A small battery pack and its circuit board sit in a recess in the cast, painted front of a machine base. Something flat must line the recess behind them. Datum: centre of the recess, seen from the front; right and up positive; mm.
- Recess: 176 wide, 95 high, with 3 mm fillets where its sides meet the back.
- Cover screws M4 at ±63 across, 18 up and 22 down.
- Pack strap screws M3 at 16 right, 20.5 up and 24.5 down.
- Board posts M3 at 23 left, 19 up and 23 down.
- A cable bush with a 12 mm collar at 2 left, 20.5 up.
- A self-adhesive foam pad 40×14 is stuck on at 16 right, 2 down.
- The pack weighs 40 g. The liner must stay put while the cover is off.
- Dry indoor air; 300 pieces a year.

There is hardly any load; the piece gives the foam pad and the cover a flat, clean seat. A laser-cut blank of 1 mm stainless does that with no bend and no coating for the adhesive to depend on.

It measures 168 × 87, which leaves 4 mm at every edge. The recess has 3 mm fillets, and a plate cut to the full opening would ride up on them and not lie flat.

The M4 holes are 4.5 and the M3 holes 3.4. The strap screws and the board posts pass through the plate and hold it when the cover is removed, so it needs no screws of its own. The cable hole is 14 across and clears the bush's collar by 1 mm all round.

The part in build123d (millimetres):

```python
"""Battery plate, drawn about the centre of the recess: x to the right and y up, seen from the front, with its back at z = 0.

The constants are in the machine base's axes: y to the left, seen from the front, and z up from the base's underside.
Only BATTERY_BOARD_HOLES run from the middle of the circuit board, to the right and up.
"""

from build123d import *

CLEAR = {3: 3.4, 4: 4.5, 5: 5.5, 6: 6.6, 8: 9, 10: 11, 16: 18}  # ISO 273


def corners_of(half_x, half_y, centre=(0, 0)):
    return [(centre[0] + i * half_x, centre[1] + j * half_y) for i in (-1, 1) for j in (-1, 1)]


NICHE_Z = (46, 141)
BATTERY_Z = 91.5
BATTERY_SHEET = 1
BATTERY_SCREWS = corners_of(63, 20, (0, BATTERY_Z))  # y, z
BATTERY_PLATE, BATTERY_PLATE_Z = (168, 87), sum(NICHE_Z) / 2  # it lines the niche, behind the cover
PACK_Y = -16
STRAP_HALF = 22.5
STRAP_SCREWS = [(PACK_Y, BATTERY_Z + s * STRAP_HALF) for s in (-1, 1)]
BATTERY_BOARD_Y = 31
BATTERY_BOARD_HOLES = [(8, -21), (8, 21)]
BATTERY_POSTS = [(BATTERY_BOARD_Y - u, BATTERY_Z + v) for u, v in BATTERY_BOARD_HOLES]
BATTERY_WAY = (2, 114)
BATTERY_WAY_D = 10
CUT = Mode.SUBTRACT


def moved(points, x=0, y=0):
    return [(u + x, v + y) for u, v in points]


def on_front(points):
    return [(-y, z) for y, z in points]


with BuildPart() as plate:
    with BuildSketch():
        RectangleRounded(*BATTERY_PLATE, 3)
        for d, points in ((CLEAR[4], BATTERY_SCREWS), (CLEAR[3], STRAP_SCREWS + BATTERY_POSTS), (BATTERY_WAY_D + 4, [BATTERY_WAY])):
            with Locations(*moved(on_front(points), 0, -BATTERY_PLATE_Z)):
                Circle(d / 2, mode=CUT)
    extrude(amount=BATTERY_SHEET)

result = plate.part
```
